- Lower half of a prosthetic ankle: it carries the pivot bearing and two bumpers, and bolts to the foot. Datum: pivot centre, x forward, z up.
- Foot seat at z = −23 mm: an oval 74 × 44 mm centred at x = −2.8, with a 20.1 mm recess 2.9 mm deep round the bolt, at x = 0. Two keys, 7.8 × 3 × 3.5 mm, stand at x = 17, y = ±16.2.
- An M10 bolt from below ends at z = −14 and pulls 17 kN.
- Bearing: outer ring 19 mm across, 6 mm wide. A rubber bush either side, 20 mm across when free, spans 4.9 to 10.5 mm from the middle.
- A fork with a 28 mm slot straddles it; its cheeks have a 12.5 mm radius. Washers on the cheeks have 7° cones, 11.8 mm from the middle at 6.2 mm radius.
- Front bumper: 27.3 × 17.5 mm just above its rounded foot, which stands at x = 24, z = −16.5. It is a sleeve round a hard stop block, 20 × 10 mm and 18.5 mm high, which stands on the same floor. Rear bumper: 20 × 26 mm foot at x = −27.2, z = −17, leaning 10° toward the pivot.
- At toe-off: 7.0 kN up at the pivot, 8.3 kN down at the front bumper. Heel strike: 1.9 kN on the rear one.
- Flexes 15° toe-down and 5° toe-up; leans and twists 7°. Sweat and rain; 3,000 a year.

The load reverses direction within 24 mm, from the front bumper to the pivot, so this wants one solid piece: forged 7075-T6, milled where it mates, then coated.

A lug 22 mm wide rises to an eye of 14.2 mm radius. Its walls are 4.45 mm beside the bushes, so 7.0 kN / 196 mm² gives 36 MPa before notch effects. The bearing presses in from one side against a 1 mm shoulder. Each bush gets a 19.5 mm bore, which squeezes it 0.25 mm a side. The lug's milled faces land flat on the washer cones at 7°.

The M10 bolt would wear an aluminium thread, so I bore for a steel insert with M14 × 1 outside. A 20 mm spigot centres the ankle and adds 2.5 mm of depth; 2.25 mm of metal remains between the hole and the eye, provided that the hole's floor is milled flat: the point of a 13 mm drill is 3.9 mm long and would break through.

The front pocket is milled with an R2 floor corner to brace its thin lip. The rear pocket can stay as forged, as soft rubber takes up the scatter.

The model, in build123d:

```python
"""Ankle base."""

import math
from functools import cache
from build123d import *

PIVOT_H = 23
DRAFT = 2
STOCK = 1
BASE_X, BASE_HALF_L = -2.8, 36.8
BASE_HALF_W, BASE_FULLNESS = 22, 2.6
BASE_LIP, BASE_PEAK, BASE_TAIL = (35, -15.5), (18.5, -5.3), (-41, -11.1)
BASE_HOLLOW = [(16.5, -10), (13, -14.3), (8, -17), (0, -18), (-11, -17.5), (-25, -15.2)]
BASE_STEPS, EDGE_R = [(-35, -19), (-33.5, -22)], 0.8
KEY_X, KEY_L, KEY_H = 17, 8, 5
FLUTE_X, FLUTE_Y, FLUTE_R, FLUTE_LEAN = 19.5, 19, 8, 3.5  # a shallow hollow runs from each notch up to the lip's peak
KEY_Y = 14.5
NOTCH_R = 1.5
SPIGOT_D = 20
SPIGOT_H = 2.5
LUG_SHOULDER, LUG_FOOT, LUG_HAUNCH, LUG_HEEL, LUG_FILLET, SHOULDER_FILLET = -7.5, (19, -20), -9.5, -22, 3, 2
LUG_R, LUG_HALF_W, FACE_R = 14.2, 11, 17.5
BUSH_SEAT_D, SHOULDER_D, SHOULDER_W = 19.5, 17, 1
INSERT_D, INSERT_PITCH, INSERT_L, INSERT_SUNK = 14, 1, 10, 0.5
INSERT_TAPPED = INSERT_SUNK + INSERT_L + 1.5 * INSERT_PITCH  # with the tap's lead
INSERT_DRILLED = INSERT_TAPPED + 1.5 * INSERT_PITCH
STOP_Z = 2
POCKET_FILLET = 1
BEARING_D = 19
RACE_W = 6
BEARING_PRESS = 0.02
LEAD_IN = 0.4
SMALL_LEAD_IN = 0.3
FRONT_X, FRONT_FLOOR, FRONT_L = 24, -16.5, 17.2
FRONT_W = 27
FRONT_FLOOR_R = 2
STOP_H = STOP_Z - FRONT_FLOOR
REAR_BUMPER, REAR_SEAT, REAR_LEAN = [(0, 10), (11.5, 10.7), (32, 6.9)], (-27.2, -17), 10
REAR_WIDTH = 1.3  # of its length in plan
POCKET_PLAY, REAR_POCKET = 0.15, 9.5
SIDES = (Rot(-90, 0, 0), Rot(0, 0, 180) * Rot(-90, 0, 0))
FRONT_AXIS = Pos(FRONT_X, 0, FRONT_FLOOR)
REAR_AXIS = Pos(REAR_SEAT[0], 0, REAR_SEAT[1]) * Rot(0, REAR_LEAN, 0)
UP = (Align.CENTER, Align.CENTER, Align.MIN)
DOWN = (Align.CENTER, Align.CENTER, Align.MAX)
FAR = 60


def tan(degrees):
    return math.tan(math.radians(degrees))


def polar(r, degrees):
    return r * math.cos(math.radians(degrees)), r * math.sin(math.radians(degrees))


def oval(half_l, half_w, fullness, x=0, z=0, tail=None):
    """A level oval, fuller than an ellipse; with a tail, its rear half is a plain arc of that length."""
    points = []
    for k in range(32):
        c, s = polar(1, 180 + k * 360 / 32)
        n, length = (2, tail) if tail and c < 0 else (fullness, half_l)
        r = (abs(c) ** n + abs(s) ** n) ** (-1 / n)
        points.append(Vector(x + length * r * c, half_w * r * s, z))
    return Face(Wire(Edge.make_spline(points, periodic=True, parameters=list(range(33)))))


def base_outline(grown, z, x=0):
    """The plan of the ankle's base, and of the seat that it stands on."""
    return oval(BASE_HALF_L + grown, BASE_HALF_W + grown, BASE_FULLNESS, x + BASE_X, z)


def base_plate():
    sole = -PIVOT_H - STOCK
    with BuildPart() as plate:
        with BuildSketch(Plane.XZ) as side:
            with BuildLine():
                Polyline(BASE_TAIL, (BASE_TAIL[0], sole), (BASE_LIP[0], sole), BASE_LIP, BASE_PEAK)
                Spline(BASE_PEAK, *BASE_HOLLOW, BASE_TAIL)
            make_face()
            fillet(side.vertices().sort_by(Axis.Y)[-1], 2 * EDGE_R)
        extrude(amount=FAR, both=True)
        loft([base_outline((BASE_LIP[1] - z) * tan(DRAFT), z) for z in (sole - 1, 0)], mode=Mode.INTERSECT)
        wall = plate.faces().sort_by(lambda face: face.bounding_box().diagonal * face.bounding_box().size.Z)[-1]
        fillet([edge for edge in wall.edges() if edge.bounding_box().min.Z > sole + 1], EDGE_R)
    return plate.part


@cache
def base_forging():
    """The base as forged, with stock under its sole, round the spigot and on the lug's faces."""
    with BuildPart() as base:
        with BuildSketch(Plane.XZ) as side:
            with BuildLine():
                crown = CenterArc((0, 0), LUG_R, DRAFT, 180 - 2 * DRAFT)
                Polyline(crown @ 1, (LUG_HAUNCH * tan(DRAFT) - LUG_R, LUG_HAUNCH), (LUG_HEEL, LUG_FOOT[1]), LUG_FOOT, (LUG_FOOT[0], LUG_SHOULDER), (LUG_R - LUG_SHOULDER * tan(DRAFT), LUG_SHOULDER), crown @ 0)
            make_face()
            fillet([side.vertices().sort_by_distance((x, z))[0] for x, z in ((LUG_R, LUG_SHOULDER), (-LUG_R, LUG_HAUNCH))], SHOULDER_FILLET)
        extrude(amount=FAR, both=True)
        with BuildSketch(Plane.YZ):
            Polygon(*[(side * (LUG_HALF_W + STOCK + (LUG_R - z) * tan(DRAFT)), z) for side, z in ((-1, -FAR), (1, -FAR), (1, FAR), (-1, FAR))], align=None)
        extrude(amount=FAR, both=True, mode=Mode.INTERSECT)
        fillet([edge for edge in base.edges().filter_by(GeomType.ELLIPSE) if edge.bounding_box().max.Z > 1], EDGE_R)
        add(base_plate())
        fillet(base.edges(Select.NEW).filter_by(lambda edge: edge.length > LUG_R and edge.bounding_box().size.Y < 1), LUG_FILLET)
        for z in (0, REAR_POCKET):
            with BuildSketch(Plane(REAR_AXIS).offset(z)):
                with Locations((-z * tan(REAR_LEAN) / 2, 0)):
                    Ellipse(*(REAR_BUMPER[0][1] * share + POCKET_PLAY + z * tan(REAR_LEAN) * 0.9 for share in (1, REAR_WIDTH)))
        loft(mode=Mode.SUBTRACT)
        with Locations(*(Pos(FLUTE_X, side * FLUTE_Y, KEY_H - PIVOT_H) * Rot(side * FLUTE_LEAN, 0, 0) * Pos(0, side * FLUTE_R) for side in (-1, 1))):
            Cylinder(FLUTE_R, FAR, mode=Mode.SUBTRACT)
        with Locations((0, 0, -PIVOT_H - STOCK)):
            Cone(SPIGOT_D / 2 + STOCK, SPIGOT_D / 2 + 1.5 * STOCK, SPIGOT_H, align=DOWN)
    return base.part


def lug_face():
    """The room that is faced off either side of the lug, where it meets the washers and the cheeks pass."""
    with BuildPart() as room:
        Cylinder(FACE_R, LUG_R, align=UP)
        fillet(room.edges().group_by(Axis.Z)[0], POCKET_FILLET)
    return room.part


def front_pocket():
    """The seat of the front bumper and its stop block, with the floor rounded into the wall."""
    with BuildPart() as pocket:
        with BuildSketch(Plane(FRONT_AXIS)):
            SlotOverall(FRONT_W, FRONT_L, rotation=90)
        extrude(amount=STOP_H)
        fillet(pocket.edges().group_by(Axis.Z)[0], FRONT_FLOOR_R)
    return pocket.part


end = -PIVOT_H - SPIGOT_H
with BuildPart() as base:
    add(base_forging())
    split(bisect_by=Plane.XY.offset(-PIVOT_H))
    with Locations((0, 0, -PIVOT_H)):
        Cylinder(SPIGOT_D / 2, SPIGOT_H, align=DOWN)
    chamfer(base.edges().group_by(Axis.Z)[0], LEAD_IN)
    with Locations(*[(x, 0, z) for x, z in BASE_STEPS]):
        Box(FAR, FAR, FAR, align=(Align.MAX, Align.CENTER, Align.MAX), mode=Mode.SUBTRACT)
    for side in (-1, 1):
        with BuildSketch(Plane.XZ.offset(side * KEY_Y)):
            with Locations((KEY_X, -PIVOT_H)):
                RectangleRounded(KEY_L, 2 * KEY_H, NOTCH_R)
        extrude(amount=side * KEY_L, mode=Mode.SUBTRACT)
    add(front_pocket(), mode=Mode.SUBTRACT)
    with Locations(*(side * Pos(0, 0, LUG_HALF_W) for side in SIDES)):
        add(lug_face(), mode=Mode.SUBTRACT)
        CounterSinkHole(BUSH_SEAT_D / 2, BUSH_SEAT_D / 2 + LEAD_IN, LUG_HALF_W - RACE_W / 2 - SHOULDER_W, 90)
    with Locations(SIDES[0] * Pos(0, 0, RACE_W / 2 + SHOULDER_W)):
        CounterBoreHole(SHOULDER_D / 2, (BEARING_D - BEARING_PRESS) / 2, RACE_W + SHOULDER_W, LUG_HALF_W)
    with Locations(Pos(0, 0, end) * Rot(180, 0, 0)):
        CounterSinkHole(INSERT_D / 2, INSERT_D / 2 + SMALL_LEAD_IN, INSERT_TAPPED, 90)
        Hole((INSERT_D - INSERT_PITCH) / 2, INSERT_DRILLED)

result = base.part
```
